On top of a floor cleaner, staff lift this off every day to reach a dust bin and a water tank. It rests loosely on a plastic ring, whose top is the datum for heights. The ring is 406 × 402 mm outside and 3 mm thick, and its opening is 352 × 348 mm with 76 mm corner radii. Four 14 mm screw holes in the ring, 156 mm to each side of the centre and 154 mm before and behind it, should be out of sight. The bin's grip stands in the opening and reaches 0.3 mm above the ring. A bought bow handle has two M4 threads, 160 mm apart. Splashes and wiping with cleaners are usual. 1,000 a year.

Because it lies loose, the lid has to find its place by itself and must not slide. A thin lip under it, 351 × 347 mm, drops 5 mm into the ring's opening with about 0.5 mm of play all round. It tapers downward, which helps both the hand and the mould.

The plate is 386 × 382 mm. That hides the four screw holes and still leaves a 10 mm border of the ring in view. It is a shallow pan, 8 mm high with a 3 mm wall, so its underside is 5 mm above the ring and clears the bin's grip by 4.7 mm. Its rim stiffens the flat, and its top edge has a 4 mm radius.

The handle sits 125 mm behind the centre, on two 4.5 mm holes, and is screwed from below. ABS, moulded rim down, gives lip, pan and finished surface in one piece.

CAD program (CadQuery, mm):

```python
"""Lid. Heights count from the floor; the top of the ring that it rests on is z = 632."""

import math
import cadquery as cq

CLEAR = {3: 3.4, 4: 4.5, 5: 5.5, 6: 6.6, 8: 9}  # clearance holes
WALL = 3


def pair(x, y=0):
    return [(x, y), (-x, y)]


def swept(low, high, core):
    """A solid block round a rectangle of half sizes core, from (r, z) at its foot to (r, z) at its top."""
    (r0, z0), (r1, z1) = low, high
    a, b = core
    outline = cq.Sketch().rect(2 * (a + r0), 2 * (b + r0)).vertices().fillet(r0)
    taper = math.degrees(math.atan2(r0 - r1, z1 - z0))
    return cq.Workplane("XY", origin=(0, 0, z0)).placeSketch(outline).extrude(z1 - z0, taper=taper)


CLEANER_CORE = (100, 98)
LID = [(93, 632), (91, 640)]
ROUND = 4

# the room inside the skin, open 1 below the rim
(r0, z0), (r1, z1) = LID
slope = (r0 - r1) / (z1 - z0)
side = WALL * math.hypot(1, slope)  # the wall, measured level
room = swept(
    (r0 + slope - side, z0 - 1),
    (r1 + slope * WALL - side, z1 - WALL),
    CLEANER_CORE,
).faces(">Z").edges().fillet(ROUND - WALL)

# it centres the lid in the ring's opening
lip = swept((75.4, 627), (75.6, 638), CLEANER_CORE).cut(
    swept((73.8, 626), (73.6, 639), CLEANER_CORE)
)

result = (
    swept(*LID, CLEANER_CORE)
    .faces(">Z").edges().fillet(ROUND)
    .cut(room)
    .union(lip)
    .faces(">Z").workplane(origin=(0, 0, 640))
    .pushPoints(pair(80, 125))
    .hole(CLEAR[4])
)
```
